- Job: tie the two side plates of a small unmanned helicopter together and carry shelves, the battery tray or the sliding motor plate.
- Datum: middle of the top face, on which the shelf or plate lies.
- Side plates: inner faces 55 mm to each side, 4 mm thick. One M5 × 14 screw through each, 6 mm below the datum.
- Shelves: M4 screws 30 mm to each side of the middle. At one place, posts are screwed in from below at the same positions.
- Belt tensioner: in one position an M5 screw crosses the piece fore and aft at its middle, 6 mm down, with its head bearing on the aft face. It pulls up to 1 kN. Its key passes through a second spacer in line with it.
- All eight positions use the same piece.
- 960 a year.

One piece for eight places means that each carries every hole, and at 960 a year one drill jig pays for itself. I saw it from 12 mm square 6061-T6 bar, 110 mm long, so no face needs milling.

Each end has an M5 thread, 12.5 mm deep, for the 10 mm of screw that comes through the plate. The two M4 threads go right through, so a screw can enter from above or below.

The 5.5 mm cross hole passes the tensioner or its key. It weakens the middle, where the load is: 1 kN on a 110 mm span gives 27.5 N m. The section left is 6.5 mm wide and 12 deep, with a modulus of 156 mm³, so the stress is 176 MPa. 6061-T6 yields at about 275.

The model, in CadQuery:

```python
"""Spacer."""

import cadquery as cq

PITCH = {3: 0.5, 4: 0.7, 5: 0.8, 6: 1, 8: 1.25}  # ISO metric coarse
CLEAR = {3: 3.4, 4: 4.5, 5: 5.5, 6: 6.6, 8: 9}  # ISO 273 medium
INNER = 55
SPACER_W, SPACER_Y = 12, 30


def tap(d, depth):
    """Blind threads, with the tap drill three pitches deeper."""
    core, floor = d - PITCH[d], depth + 3 * PITCH[d]
    return (
        cq.Workplane("XY", origin=(0, INNER, -SPACER_W / 2))
        .polyline([
            (0, 0),
            (d / 2, 0),
            (d / 2, -depth),
            (core / 2, -depth),
            (core / 2, -floor),
            (0, -floor - 0.18 * core),
        ])
        .close()
        .revolve(360, (0, 0, 0), (0, 1, 0))
    )


bar = (
    cq.Workplane("XY", origin=(0, 0, -SPACER_W / 2))
    .box(SPACER_W, 2 * INNER, SPACER_W)
    .faces(">Z").workplane(origin=(0, 0, 0))
    .pushPoints([(0, -SPACER_Y), (0, SPACER_Y)])
    .hole(4)
    .faces(">X").workplane(origin=(0, 0, -SPACER_W / 2))
    .hole(CLEAR[5])  # for the belt's jack screw and its key
)

# M5 threads in both faces that lie against the side plates
thread = tap(5, 12.5)
result = bar.cut(thread).cut(thread.mirror("XZ"))
```
